This is the on/off key of a toy's hand controller, 150,000 a year. It should be red, and two lamps on the circuit board below must be seen glowing through it: one for power, one for charging.

Measure from the controller's outer face, which is 1.6 mm thick with a round hole of 10.4 mm. On the hole's axis stands a push switch whose plunger, about 3 mm across, ends 4.5 mm below that face. It travels 0.25 mm and needs 1.6 N. The key rests on it loosely, is dropped in from inside before the board goes in, and must not fall out or hold the switch down.

The keys beside it stand 2.6 mm proud. Keep this one lower, so that a thumb does not find it in flight.

The lamps decide the shape: a solid key would hide them. So it is a hollow cap of moulded red ABS, 10 mm across, with a top 1.2 mm thick. That lets the light through only if the ABS is tinted a translucent red, with no opaque pigment. Green or blue would hardly pass it, so both lamps must be red; they light the same top, so the charging one must blink to be told from the other. Inside, only a slim stem of 2.2 mm runs down to the plunger, and the 7.8 mm hollow round it stays open to the lamps.

The cap has 0.2 mm of air round it in the hole. An 11.6 mm flange can't pass the 10.4 mm hole, so the key stays in. At rest the flange hangs 0.4 mm below the inner face; without that gap, a slightly long stem would keep the switch pressed.

It stands 1.8 mm proud with a rounded edge, lower than its neighbours. The mould parts under the flange and is gated there, out of sight.

The model, in OpenSCAD:

```openscad
/* Power key. Hollow, so that the two lamps under it glow through its thin top.

Heights are from the controller's underside; its outer face round the key is at z = 33.
*/

$fn = 96;

DRAFT = 1.0;
BORE_DRAFT = 0.6;
WALL = 1.6;
DECK_Z = 33;
POWER_D = 10;
KEY_TOP = 35.6;
KEY_FLANGE_T = 1;
RADIO_TOP = 19;
TACT_H = 9.5;

KEY_LOW = RADIO_TOP + TACT_H;
KEY_FLANGE_Z = DECK_Z - WALL - 0.4;  // clear of the shell, so that no key is held pressed

top = KEY_TOP - 0.8;
roof = top - 1.2;
flange_low = KEY_FLANGE_Z - KEY_FLANGE_T;

flange_r = (POWER_D + 1.6) / 2;
bore_r = (POWER_D - 2.2) / 2;
stem_r = 2.2 / 2;
round_r = 0.5;
round_steps = 16;

// Radius after narrowing by the draft over a height
function drafted(r, h, draft) = r - h * tan(draft);

// Rounded top edge, tangent to the drafted side and the flat top
function top_round() =
    let (
        z = top - round_r,
        x = drafted(POWER_D / 2, z - KEY_FLANGE_Z, BORE_DRAFT) - round_r / cos(BORE_DRAFT)
    )
    [for (i = [0:round_steps])
        let (a = BORE_DRAFT + (90 - BORE_DRAFT) * i / round_steps)
        [x + round_r * cos(a), z + round_r * sin(a)]];

module key() {
    rotate_extrude()
        polygon(concat(
            [
                // stem
                [0, KEY_LOW],
                [drafted(stem_r, roof - KEY_LOW, DRAFT), KEY_LOW],
                [stem_r, roof],
                // hollow
                [drafted(bore_r, roof - flange_low, DRAFT), roof],
                [bore_r, flange_low],
                // flange
                [flange_r, flange_low],
                [flange_r, KEY_FLANGE_Z],
                // cap
                [POWER_D / 2, KEY_FLANGE_Z]
            ],
            top_round(),
            [[0, top]]
        ));
}

key();
```
